The steering cylinder's fixed end needs something solid to hold on to. One a year.

Below it lies a solid steel bar across the frame, 50 mm wide and 30 mm high. The cylinder ends in a ball joint whose centre must stand 34 mm above the bar's top, on the bar's centre line and 28 mm from the bar's end. The joint stands on a flat foot, 28 mm across and 19 mm below the ball's centre. One M12 x 50 screw of class 12.9 passes down through its 38 mm height and is drawn to 60 kN.

The cylinder pushes with up to 5.8 kN and pulls with 3.4 kN. It lies level, 15 degrees off the vehicle's length, so nearly square to the bar. The load reverses with every turn of the wheel. Mud gets everywhere here, and there is no reaching under the bar with a spanner.

The ball's height leaves 34 − 19 = 15 mm between foot and bar, so a 15 mm block of plate fills it exactly. It is laser-cut from S355 and welded to the bar.

The screw goes straight into the block, because nobody can hold a nut below. Of its 50 mm, 12 mm enter the thread, one diameter. I tap the M12 after welding, so that heat and spatter don't spoil it. By then the bar shuts the hole at 15 mm, and a tap's tapered lead of up to three threads takes 5 mm of that. The full thread would end at about 10 mm, and the screw could jam there before it clamps the foot. So after welding I drill the 10.2 mm tapping hole through the block and 6 mm on into the bar, 21 mm deep in all, and tap at least 14 mm of full thread.

The block is 40 mm wide on the 50 mm bar, which leaves 5 mm each side for a fillet. It is 60 mm long. Pushing at 34 mm height, 5.8 kN tips it with about 197 N m, or 4.9 kN up or down on each long seam. With a 3.5 mm throat that is about 23 MPa. The hole sits 22 mm from one end of the block, leaving 6 mm of bar beyond it for the end weld.

The part in build123d (millimetres):

```python
"""Cylinder anchor."""

import math
from build123d import *

CUT = Mode.SUBTRACT
ANCHOR_T = 15


def polar(r, degrees):
    return Vector(r, 0, 0).rotate(Axis.Z, degrees)


def outline(corners):
    """The face inside a line drawn anticlockwise round points (x, y) and circles (x, y, r); r is negative in a hollow."""
    circles = [(Vector(c[0], c[1]), c[2] if len(c) > 2 else 0) for c in corners]
    pairs = list(zip(circles, circles[1:] + circles[:1]))
    normals = [math.degrees(math.atan2((b - a).Y, (b - a).X) - math.acos((ra - rb) / (b - a).length)) for (a, ra), (b, rb) in pairs]
    edges = []
    for ((a, ra), (b, rb)), before, after in zip(pairs, normals[-1:] + normals, normals):
        if ra:
            sweep = (after - before) % 360 - (360 if ra < 0 else 0)
            edges.append(Edge.make_three_point_arc(a + polar(ra, before), a + polar(ra, before + sweep / 2), a + polar(ra, after)))
        edges.append(Edge.make_line(a + polar(ra, after), b + polar(rb, after)))
    return Face(Wire(edges))


def oblong(x0, x1, y0, y1, r=0):
    return [(x1 - r, y0 + r, r), (x1 - r, y1 - r, r), (x0 + r, y1 - r, r), (x0 + r, y0 + r, r)]


def holes(d, places):
    return [(d, tuple(p)[:2]) for p in places]


def plate(t, corners, *hole_sets):
    """A flat plate on z = 0 with round holes."""
    with BuildPart() as flat:
        with BuildSketch():
            add(outline(corners))
            for d, at in (hole for hole_set in hole_sets for hole in hole_set):
                with Locations(at):
                    Circle(d / 2, mode=CUT)
        extrude(amount=t)
    return flat.part


result = plate(ANCHOR_T, oblong(-20, 20, -22, 38, 5), holes(12, [(0, 0)]))
```
